The electronics of an octocopter need a cover that also carries the payload, a 70 × 50 mm box of 0.5 kg strapped on top, which presses with 15 N in a hard landing. It stands on a flat hub plate, located by lips with outer faces at x ±63.4 and y −62.9 mm from the centre, and takes M3 screws from below at x ±59.5, y ±35.5, which stand 4 mm above the plate. Eight arms leave every 45°, each 23 mm wide with 8 mm eaves and a rounded ridge at 19.3 mm, and flex in flight; at the plate's rear edge two battery sockets 10.4 mm high reach 38.3 mm to either side. The units inside float on rubber and rise to 44.1 mm, one of them a satellite receiver that must see the sky through the cover. Warm air has to get out, the craft flies in full sun, and 60 are needed a year.

A payload box wants a flat seat, so the crown is flat at 48 mm and the sides, ends and cut corners curve down from it as four crossing vaults. With a 1.8 mm wall the inside is at 46.2 mm, 2.1 mm above the floating units.

Vacuum forming could make the shell, but screw bosses would have to be bonded in and every notch trimmed. Powder-printed PA12 brings all of that in one piece, needs no tool for sixty a year, and lets satellite signals through. I print it crown down for the smoother face.

The skirt comes down between the arms with 0.7 mm of clearance, so they flex without loading the shell. A 79 mm notch clears the battery sockets and lets the cover seat one way round only. Four bosses on the side walls take threaded inserts, and six slots of 20 × 2.5 mm let air out at the rear.

The model, in build123d:

```python
"""Canopy. A shell with a flat crown and cut corners."""

import math
from build123d import *

PITCH = 230
ARM_ANGLES = range(0, 360, 45)
HOLE_LEAD_IN = 0.3
INSERT_D, INSERT_L, BOSS_D = 4, 4, 8
ARM_W, ARM_EAVE, ARM_APEX, ARM_EDGE_R = 23, 8, 20.5, 2.5
CUP_D = 33
ARM_WALL = 2.4
BOLT_R = 55
CANOPY_VAULTS = [(0, 65.5, 35), (90, 65, 14), (49, 79.5, 27), (-49, 79.5, 27)]
CANOPY_SPRING, CANOPY_CROWN = 13, 48
CANOPY_WALL, NOTCH_GAP = 1.8, 0.7  # the gap lets the arms flex without loading the shell
CANOPY_SCREWS, SOCKET_NOTCH_W = (119, 71), 79
VENT_X, VENT_Z, VENT_PITCH, VENT_L, VENT_W = 26, 28, 5, 20, 2.5  # rear vents
XT90_H = 10.4
DOWN = (Align.CENTER, Align.CENTER, Align.MAX)


def corners(width, length):
    return [(x * width / 2, y * length / 2) for x in (1, -1) for y in (1, -1)]


def mouths(points, z, down=False):
    """Places for holes that open upward at height z, or downward."""
    return [Location((x, y, z), (180 if down else 0, 0, 0)) for x, y in points]


def led_in_hole(diameter, depth):
    """A hole with a lead-in at its mouth, as a tool to cut with."""
    with BuildPart() as tool:
        Cylinder(diameter / 2, depth, align=DOWN)
        Cone(diameter / 2, diameter / 2 + HOLE_LEAD_IN, HOLE_LEAD_IN, align=DOWN)
    return tool.part


def gable(inset=0, floor=0):
    """The arm's section, a house with a pitched roof, drawn in by inset."""
    slope = math.atan2(ARM_APEX - ARM_EAVE, ARM_W / 2)
    half, apex = ARM_W / 2 - inset, ARM_APEX - inset / math.cos(slope)
    eave = apex - half * math.tan(slope)
    with BuildSketch() as section:
        Polygon((-half, floor), (half, floor), (half, eave), (0, apex), (-half, eave), align=None)
        if inset < ARM_WALL:
            fillet(section.vertices().filter_by(lambda v: v.Y > ARM_EAVE / 2), ARM_EDGE_R - inset)
    return section.sketch


def vault(half, shoulder, inset):
    """One section of the canopy: upright skirts, elliptical shoulders and a flat crown."""
    flat, wide, crown = half - shoulder, half - inset, CANOPY_CROWN - inset
    with BuildSketch() as section:
        with BuildLine():
            Polyline((-wide, CANOPY_SPRING), (-wide, 0), (wide, 0), (wide, CANOPY_SPRING))
            EllipticalCenterArc((flat, CANOPY_SPRING), wide - flat, crown - CANOPY_SPRING, start_angle=0, arc_size=90)
            Line((flat, crown), (-flat, crown))
            EllipticalCenterArc((-flat, CANOPY_SPRING), wide - flat, crown - CANOPY_SPRING, start_angle=90, arc_size=90)
        make_face()
    return section.sketch


def canopy_body(inset=0):
    with BuildPart() as body:
        for k, (turn, half, shoulder) in enumerate(CANOPY_VAULTS):
            section = Plane.XZ.rotated((0, 0, turn)) * vault(half, shoulder, inset)
            extrude(section, amount=PITCH / 2, both=True, mode=Mode.INTERSECT if k else Mode.ADD)
    return body.part


with BuildPart() as part:
    add(canopy_body())
    add(canopy_body(CANOPY_WALL), mode=Mode.SUBTRACT)
    # screw bosses on the side walls
    with BuildSketch():
        for x, y in corners(*CANOPY_SCREWS):
            with Locations((x, y)):
                Circle(BOSS_D / 2)
            with Locations((x + math.copysign(2.5, x), y)):
                Rectangle(5, BOSS_D)
    extrude(amount=2 * INSERT_L)
    with Locations(*mouths(corners(*CANOPY_SCREWS), 0, down=True)):
        add(led_in_hole(INSERT_D, INSERT_L + 2), mode=Mode.SUBTRACT)
    # the skirt comes down between the arms
    for angle in ARM_ANGLES:
        extrude(Plane.YZ.rotated((0, 0, angle)).offset(BOLT_R) * gable(-NOTCH_GAP), amount=CUP_D, mode=Mode.SUBTRACT)
    # the rear skirt clears the pack sockets, so the canopy seats one way round only
    with Locations((0, BOLT_R)):
        Box(SOCKET_NOTCH_W, CUP_D, XT90_H + NOTCH_GAP, align=(Align.CENTER, Align.MIN, Align.MIN), mode=Mode.SUBTRACT)
    # air leaves at the rear
    with BuildSketch(Plane.XZ.offset(-BOLT_R)):
        with Locations((0, VENT_Z)):
            with GridLocations(2 * VENT_X, VENT_PITCH, 2, 3):
                SlotOverall(VENT_L, VENT_W)
    extrude(amount=-VENT_L, mode=Mode.SUBTRACT)

result = part.part
```
